Please design the secondary of a 1600/5 A current transformer. The busbar is the single primary turn. You wind on a taped ring core, 118.2 mm inside, 127.8 outside, 30.8 wide, corners 1.4 mm in radius.

It carries 5 A, 6 A without end, and 300 A for one second in a fault; hold the fault to 180 A/mm². Its warm resistance should stay under 0.35 ohm, because the core also drives a 0.6 ohm meter circuit. Leave a clear bore of at least 111.5 mm and stay within 134.5 outside and 37.5 wide. Both ends come out at the top of the ring, about 4 degrees either side of centre. 20,000 a year.

The ratio fixes the turns: 1600 / 5 = 320. The fault fixes the copper: 300 A at 180 A/mm² needs 1.67 mm². Three enamelled wires of 0.85 mm in hand give 1.70 mm², so 176 A/mm² in the fault and 3.5 at 6 A. Three of 0.80 would reach 199.

Thin wires in parallel bend round the 1.4 mm corners more easily than one thick one, and they pack flatter. The 960 strands lie in three layers of 0.92 mm over the enamel, within a 2.9 mm build. That leaves a bore of 112.4 and makes 133.6 outside and 36.6 wide.

About 24 m of wire gives roughly 0.29 ohm warm. A shuttle winder lays it evenly through the closed ring, and the tape wound over it holds it. The start comes up between two turns at the top, through a gap left for it in the rim.

The part in CadQuery (millimetres):

```python
"""Winding. The ring's axis is Z; its top, where the ends come out, is toward +Y."""

import cadquery as cq

CORE_ID, CORE_OD, CORE_W, CORE_R = 119, 127, 30, 1  # edges rounded for the wire
WIRE_D = 0.85
CORE_TAPE = 0.4
COPPER = 2.9
COIL_R = (CORE_ID + CORE_OD) / 4
LEAD_ANGLE, LEAD_GAP = 4, 5  # start and finish leave the wrap at the top
under = CORE_TAPE
thickness = COPPER
gap = (2 * WIRE_D, LEAD_GAP)


def ring(grow):
    section = (
        cq.Sketch()
        .push([(COIL_R, 0)])
        .rect((CORE_OD - CORE_ID) / 2 + 2 * grow, CORE_W + 2 * grow)
        .reset()
        .vertices()
        .fillet(CORE_R + grow)
    )
    return cq.Workplane("XZ").placeSketch(section).revolve(360, (0, 0, 0), (0, 1, 0))


lead = (
    cq.Workplane("XY")
    .box(3 * thickness, *gap)
    .translate((CORE_OD / 2 + under + thickness, 0, 0))
    .rotate((0, 0, 0), (0, 0, 1), 90 + LEAD_ANGLE)
)

result = ring(under + thickness).cut(ring(under)).cut(lead)
```
